On a palm-sized indoor quadcopter, each propeller needs something that meets the wall first. Datum: the motor's axis and the underside of the 1 mm frame plate, z up, 0° pointing outward from the craft.

Requirements:
- Mounts against the plate's underside on the motor's three M1.4 screws, at 0° and ±120° on a 6.6 mm circle. The screws are 3.5 mm long and enter from below. They need 1.4 mm of thread in the motor above the plate.
- The 1 mm shaft's end stays reachable from below.
- Blade tips sweep a 31 mm circle, 10.8 to 12.4 mm above the datum.
- Walls may come from any direction within 45° either side of outward. The inward side faces the craft's own body.
- Nothing beyond 24 mm from the axis.
- Takes light brushes in flight; a hard knock may bend it but should not shatter it.
- As light as possible; all four corners of the craft use the same part. 40,000 a year.

Polycarbonate bends a long way before it breaks, and at 40,000 a year it is injection moulded. The screw length fixes the foot: 3.5 - 1.4 - 1 leaves 1.1 mm. The foot has a lobe round each screw and a 2.8 mm centre hole for access to the shaft.

Two flat spokes at ±58° turn up into legs that carry a band 4.6 mm high. The band reaches from 10.3 to 14.9 mm above the plate's underside, so it covers the blade tips. It runs on past the legs to about 152° in all, enough for both outer sides, and the inward side stays open to save mass.

The outer radius is 17.7 mm, and the inside clears the tips by about 1 mm. The walls lean 3.5° outside and slightly more inside, so a plain two-plate mould releases them.

The slender legs are the weak point: by estimate about 0.4 N from the side closes the gap. That needs a test.

The part in CadQuery (millimetres):

```python
"""Propeller guard. Its z = 0 is the underside of the foot, 1.1 below the frame plate's underside; +x points outward."""

import math
import cadquery as cq

SCREW_HOLE = 1.6
GUARD_R, GUARD_WALL, GUARD_HEIGHT, BAND_HEIGHT = 17.7, 1.1, 16, 4.6
GUARD_BEND, GUARD_LEAN, LEG_WALL = 6, 3.5, 1.3
LEG_ANGLE, LEG_WIDTH, LEG_DRAFT, LEG_FLARE = 58, 1.9, 1.5, 3.6
BAND_END, BAND_CORNER = 5.5, 2  # how far the band runs on past a leg
PAD_LOBE, SPOKE_ROOT, SPOKE_REACH = 1.8, 3.6, 11
GUARD_PARTING = GUARD_HEIGHT - 2.2
MOTOR_PCD, CLIP_HOLE = 6.6, 2.8  # three M1.4 on a 6.6 circle, the 0802 motor's standard face


def tan(degrees):
    return math.tan(math.radians(degrees))


def turned(x, y, degrees):
    c, s = math.cos(math.radians(degrees)), math.sin(math.radians(degrees))
    return x * c - y * s, x * s + y * c


def rounded_polygon(plane, corners):
    """A closed outline on a plane from corners (x, y, radius): straight lines and tangent arcs."""
    points, arcs = [cq.Vector(x, y) for x, y, _ in corners], []
    for k, (corner, (_, _, radius)) in enumerate(zip(points, corners)):
        back, on = (points[k - 1] - corner).normalized(), (points[(k + 1) % len(points)] - corner).normalized()
        half = back.getAngle(on) / 2
        reach, crown = radius / math.tan(half), radius / math.sin(half) - radius
        arcs.append((corner + back * reach, corner + (back + on).normalized() * crown, corner + on * reach) if radius else (corner,))
    outline = cq.Workplane(plane).moveTo(arcs[0][-1].x, arcs[0][-1].y)
    for arc in arcs[1:] + arcs[:1]:
        outline = outline.lineTo(arc[0].x, arc[0].y)
        if len(arc) == 3:
            outline = outline.threePointArc(arc[1], arc[2])
    return outline.close()


def bowl_radius(z):
    """Outside radius of the guard's leaning wall."""
    return GUARD_R - (GUARD_PARTING - z) * tan(GUARD_LEAN)


def guard_inside():
    """The inner face of spoke, leg and band, from the axis up to the mould's parting: r, z, corner radius."""
    return [(0, GUARD_WALL, 0), (bowl_radius(GUARD_WALL) - LEG_WALL, GUARD_WALL, GUARD_BEND - LEG_WALL), (GUARD_R - GUARD_WALL, GUARD_PARTING, 0)]


def leg_outline():
    """A leg and the end of the band, seen along its spoke."""
    low, half = GUARD_HEIGHT - BAND_HEIGHT, lambda z: LEG_WIDTH / 2 + z * tan(LEG_DRAFT)
    top = GUARD_HEIGHT + 0.05
    plane = cq.Plane((0, 0, 0), xDir=(*turned(0, 1, LEG_ANGLE), 0), normal=(*turned(1, 0, LEG_ANGLE), 0))
    return rounded_polygon(plane, [(half(-1), -1, 0), (half(low - 2), low - 2, LEG_FLARE + 1.4), (BAND_END, low + 0.9, BAND_CORNER), (BAND_END, top, BAND_CORNER),
                                   (-BAND_END, top, 0), (-BAND_END, low, 0), (-half(low), low, LEG_FLARE), (-half(-1), -1, 0)])


def pad_outline():
    """Three lobes round the motor screws, and the roots of the two spokes."""
    lobe, waist = MOTOR_PCD / 2 + 2 * PAD_LOBE, LEG_WIDTH / 2 - 0.1
    spoke = [(3.5, -SPOKE_ROOT / 2, 0.9), (SPOKE_REACH, -waist, 0), (SPOKE_REACH, waist, 0), (3.5, SPOKE_ROOT / 2, 0.9)]
    half = [(*turned(u, v, LEG_ANGLE), r) for u, v, r in spoke] + [(*turned(lobe, 0, 120), PAD_LOBE)]
    return rounded_polygon("XY", [(lobe, 0, PAD_LOBE)] + half + [(x, -y, r) for x, y, r in half[::-1]])


leg = leg_outline().extrude(GUARD_R + 1)
band = (
    cq.Workplane("XY", origin=(0, 0, GUARD_HEIGHT - BAND_HEIGHT))
    .polyline([(0, 0), turned(2 * GUARD_R, 0, 10 - LEG_ANGLE), turned(2 * GUARD_R, 0, LEG_ANGLE - 10)])
    .close()
    .extrude(BAND_HEIGHT + 0.05)
)
keep = pad_outline().extrude(GUARD_WALL + 0.5).union(leg).union(leg.mirror("XZ")).union(band)

holes = (
    cq.Workplane("XY")
    .circle(CLIP_HOLE / 2)
    .polarArray(MOTOR_PCD / 2, 0, 360, 3)
    .circle(SCREW_HOLE / 2)
    .extrude(GUARD_HEIGHT, both=True)
)

rim = [(GUARD_R - GUARD_WALL + 0.05, GUARD_HEIGHT, 0.3), (GUARD_R - 0.05, GUARD_HEIGHT, 0.3), (GUARD_R, GUARD_PARTING, 0)]
guard = (
    rounded_polygon("XZ", guard_inside() + rim + [(bowl_radius(0), 0, GUARD_BEND), (0, 0, 0)])
    .revolve(360, (0, 0, 0), (0, 1, 0))
    .intersect(keep)
    .cut(holes)
)

result = guard
```
